We need a seal under the lid of the robot's rear electronics bay. The lid is a 6 mm aluminium plate, and it comes off for service.

Put the datum at the middle of the bay's front edge, x aft. The bay's rim is 440 mm long and 450 mm wide outside. The landing is 20 mm wide along the sides and rear; at the front it lies between x = 6 and 18. M5 lid screws pass at x = 36, 161, 286 and 411, y = ±215, and at x = 12 and 428, y = 0 and ±130. The opening inside must stay clear for lifting out units.

It has to keep out rain and strong water jets, and it meets grease and fuel. Thirty a year.

Screws up to 130 mm apart on a 6 mm lid call for a soft, wide seal rather than a thin hard one. I use a flat frame of closed-cell NBR sponge, which stands grease and fuel, 2 mm thick. Tightened to 1.6 mm it is squeezed by a fifth, which takes up small unevenness between the parts of the rim. That takes about 0.1 MPa, or some 200 N a screw. Solid NBR won't do: so wide and thin a strip can hardly bulge, and even at 40 Shore A the same squeeze would take well over 10 kN a screw, too much for M5 in aluminium. The rubber fills the gap right to the rim's edge, so no feeler gauge gets in. Instead, all screws are turned until their heads just touch the lid, and then half a turn more, a quarter at a time all round: at M5's pitch of 0.8 mm that is the 0.4 mm from 2 to 1.6. Threadlocker keeps them there.

The frame is 20 mm wide all round, so it covers the side and rear landings fully and laps over the narrow front one. It leaves a 400 × 410 mm opening. The screws pass through fourteen 5.5 mm holes. Nothing stands in these until the lid is on, so a few thin spots of contact adhesive hold the frame to the lid's underside, hole over hole. At least 3 mm of squeezed rubber remains between each hole and the inside of the bay; the narrow front landing is the tightest place.

It is cut by water jet from sheet in one piece, with no joint to leak at a corner and no cutting die to pay for. A laser is out, as NBR sponge often contains PVC, which gives off acid fumes when burnt.

CAD program (FreeCAD, mm):

```python
"""Lid gasket. X counts from the robot's origin: the middle of the bay's front edge is at x = 294, y = 0. The underside is at z = 0."""

import FreeCAD as App
import Part
from FreeCAD import Vector

HULL_Y, SIDE_T = 225, 20
INNER_Y = HULL_Y - SIDE_T
PAN_T = 4
BULKHEAD_T = 12
TAIL_X = 730
TALL_X = 306
TAIL_RAIL_T = 16
LID_SCREWS_X, LID_FRONT_Y = (330, 455, 580, 705), (-130, 0, 130)
GASKET_T = 2
CLEAR = {3: 3.4, 4: 4.5, 5: 5.5, 6: 6.6, 8: 9, 10: 11, 12: 13.5}


def rounded(length, width, r, middle):
    """A plate of the gasket's thickness with rounded corners, centred on middle."""
    plate = Part.makeBox(length, width, GASKET_T, middle - Vector(length / 2, width / 2, 0))
    corners = [e for e in plate.Edges if abs(e.CenterOfMass.z - GASKET_T / 2) < 1e-6]
    return plate.makeFillet(r, corners)


RAIL_X = TAIL_X - TAIL_RAIL_T / 2
LID_SCREWS = [Vector(x, s * (HULL_Y - SIDE_T / 2), 0) for x in LID_SCREWS_X for s in (-1, 1)] + [Vector(x, y, 0) for x in (TALL_X, RAIL_X) for y in LID_FRONT_Y]

front, back = TALL_X - BULKHEAD_T, TAIL_X + PAN_T
middle = Vector((front + back) / 2, 0, 0)

gasket = rounded(back - front, 2 * HULL_Y, 2, middle)
gasket = gasket.cut(rounded(back - front - 2 * SIDE_T, 2 * INNER_Y, 6, middle))
gasket = gasket.cut([Part.makeCylinder(CLEAR[5] / 2, GASKET_T, place) for place in LID_SCREWS])

result = gasket
Part.show(result)
```
